- The clip by which a propeller guard holds on to a motor pod of a toy drone. It must snap on by hand from below, stay on in bumps, and come off again.
- Datum: the rotor axis at the pod's lower rim; x points outward along the arm.
- The rim is the outline of two joined circles, radius 9.15 mm at x = 0 and 9.4 mm at x = 1.9. Below it the pod's cover slopes in, 25 degrees from the vertical, to 1.2 mm down.
- The rim's skirt has a notch at its outer end, 4 mm wide, with its sill 4.3 mm up.
- Two pegs, 2.4 mm thick and 1.2 mm long, hang from the cover at x = -3.4, y = ±6.2.
- Some pods have a leg, 10.2 x 9.6 mm at x = 2.4, and a screw head of 2.3 mm at x = 9.3.
- The arm and two cover screws lie beyond x = -8.
- Needed: 600,000 a year.

A clip that snaps on and off repeatedly wants a plastic that bends without cracking, so this is polypropylene.

The collar is a shallow cup with a 1 mm wall, 0.2 mm clear of the rim at its top, and a 0.95 mm floor under the cover. It stops at x = -6, short of the arm and its screws. At the outer end a strip about 1.2 mm thick and 5.6 mm wide carries a hook 3.4 mm wide. The hook reaches 0.8 mm over the notch's sill and is the main hold. A window frees most of the strip from the floor, so it can spring outward with the wall beside it, and the same window clears the screw head.

The floor has two slots 2.31 mm wide that grip the 2.4 mm pegs and stop the collar from turning or rattling. They are longer across the arm, so that the pegs' spacing isn't critical. A round opening of 12.2 mm lets the leg through, so one collar fits pods with and without it.

A collar with a plain outside would grip the pod but hold no guard, so the guard is moulded in one piece with it. Two spokes 3 mm wide and 4.4 mm high leave the wall at about x = 4, clear of the hook's strip and of the wall that springs with it. The propeller's tips run at 55 mm and pass 16 to 18 mm above the rim, but the wall at x = 4 ends 2.6 mm above it. So the spokes run out under the blades, turn up outside the tips and hold a bow at 14 to 20 mm. The bow has an inner radius of 58 mm, is 2.5 mm thick and covers 120 degrees of the outer side. Nothing of it lies over the blades, so the guard still goes on from below. Collar and guard weigh about 3.5 g. They must come off before the drone's arms are folded.

A push of 2 N down on the bow pulls at the hook with 2 x 67 / 17 = 8 N, as the collar levers on its inner end. That is 3 N/mm² on the hook's 0.8 x 3.4 mm, which polypropylene bears easily. Two weak spots remain. By a rough sum, about 2 N inward on the bow's middle bends it to the tips, so a hard bump still reaches the blades. And against a lift at the bow, only the pegs' grip and the wall's hold on the skirt keep the inner end up; how much they bear must be tried on the first mouldings.

CAD program (CadQuery, mm):

```python
"""Guard collar. A propeller guard with its clip, round the skirt of a pod."""

import math

import cadquery as cq

DRAFT = 0.7
POD_R = 9.15
SKIRT_X = 1.9
SKIRT_R = 9.4
DISH = 1.2
PEG, PEG_D = (-3.4, 6.2), 2.4  # for the guard collars
NOTCH_Z = 4.3
NOTCH_W = 4
LEG_TOP = (2.4, 10.2, 9.6)
BOW_R, BOW_T, BOW_Z = 58, 2.5, (14, 20)  # inner radius, thickness, height; the propeller's tips run at 55 and pass 16 to 18 up
SPOKE_Y, SPOKE_Z, SPOKE_TURN = (6.3, 9.7), (-2, 2.4), 30  # sides, from the skirt's centre; underside and top; bearing
SIDES = (1, -1)


def cone(r0, r1, z0, z1, x=0):
    """An upright cone with radius r0 at z0 and r1 at z1."""
    direction = cq.Vector(0, 0, 1 if z1 > z0 else -1)
    return cq.Workplane(obj=cq.Solid.makeCone(r0, r1, abs(z1 - z0), cq.Vector(x, 0, z0), direction))


def rib(x0, x1, y0, y1, z0, z1):
    """A drafted block that has these sizes at z0."""
    return (
        cq.Workplane("XY", origin=((x0 + x1) / 2, (y0 + y1) / 2, z0))
        .rect(x1 - x0, y1 - y0)
        .extrude(z1 - z0, taper=DRAFT)
    )


def block(x0, x1, y0, y1, z0, z1):
    return cq.Workplane("XY").box(x1 - x0, y1 - y0, z1 - z0, centered=False).translate((x0, y0, z0))


def along_y(points, half=60):
    """A side profile (x, z), extruded across."""
    return cq.Workplane("XZ").polyline(points).close().extrude(half, both=True)


def pod(by, z0, z1, angle=DRAFT):
    """The outline of the pod's rim, moved in, extruded from z0 to z1 and leaning in on its way."""
    lean = abs(z1 - z0) * math.tan(math.radians(angle))
    rim = cone(POD_R - by, POD_R - by - lean, z0, z1)
    return rim.union(cone(SKIRT_R - by, SKIRT_R - by - lean, z0, z1, SKIRT_X))


def guard():
    """A bow round the outer side of the propeller, on two spokes that pass under the blades and turn up outside their tips."""
    room = cone(BOW_R, BOW_R + 0.25, SPOKE_Z[1], SPOKE_Z[1] + 20)  # the propeller's
    outside = cone(BOW_R + BOW_T, BOW_R + BOW_T + 0.3, -3, 21)
    bow = (
        cq.Workplane("XY", origin=(0, 0, BOW_Z[1]))
        .polyline([(0, 0), (62, -107), (62, 107)])
        .close()
        .extrude(BOW_Z[0] - BOW_Z[1], taper=DRAFT)
    )
    for side in SIDES:
        y0, y1 = sorted(side * y for y in SPOKE_Y)
        spoke = rib(0, 64, y0, y1, sum(BOW_Z) / 2, SPOKE_Z[0])
        bow = bow.union(spoke.rotate((0, 0, 0), (0, 0, 1), side * SPOKE_TURN).translate((SKIRT_X, 0, 0)))
    return bow.intersect(outside.cut(room))


floor = -DISH - 0.95
part = pod(-1.2, 4.6, -0.2).union(pod(-1.14, -0.2, floor, 25))
part = part.union(guard())  # before the pod's room is cut, which trims the spokes' roots
part = part.cut(pod(-0.2, 4.6, 0)).cut(pod(-0.14, 0, -DISH, 25))
part = part.cut(along_y([(8.2, 5), (6.2, 2.6), (-3.5, 2.6), (-6, 0.6), (-6, -4), (-14, -4), (-14, 5)]))

openings = (
    cq.Workplane("XY", origin=(0, 0, floor))
    .moveTo(LEG_TOP[0], 0)
    .circle(6.1)
    .extrude(1)
    .moveTo(-5, 0)
    .rect(12, 7.6)
    .extrude(1)
    .pushPoints([(PEG[0], side * PEG[1]) for side in SIDES])
    .slot2D(PEG_D + 0.5, PEG_D - 0.09, 90)
    .extrude(1)
)
part = part.cut(openings)

# hook into the skirt's notch, over a window that also clears the leg's screw
wall, sill = SKIRT_X + SKIRT_R + 0.2, NOTCH_Z + 0.1
part = part.union(rib(wall - 0.5, wall + 1.2, -2.8, 2.8, sill, floor))
flare = (sill + 1 - (floor - 1)) * math.tan(math.radians(DRAFT))  # the window widens downwards
half_width = NOTCH_W / 2 + 0.1 + flare
part = part.cut(rib(6 - flare, wall + flare, -half_width, half_width, floor - 1, sill + 1))
part = part.cut(block(6, wall - 0.1, -3, 3, 0, sill + 1))
part = part.union(
    along_y(
        [(wall - 1, sill), (wall + 1, sill), (wall + 1, sill + 1.5), (wall - 0.1, sill + 1.5), (wall - 1, sill + 0.7)],
        NOTCH_W / 2 - 0.3,
    )
)

result = part
```
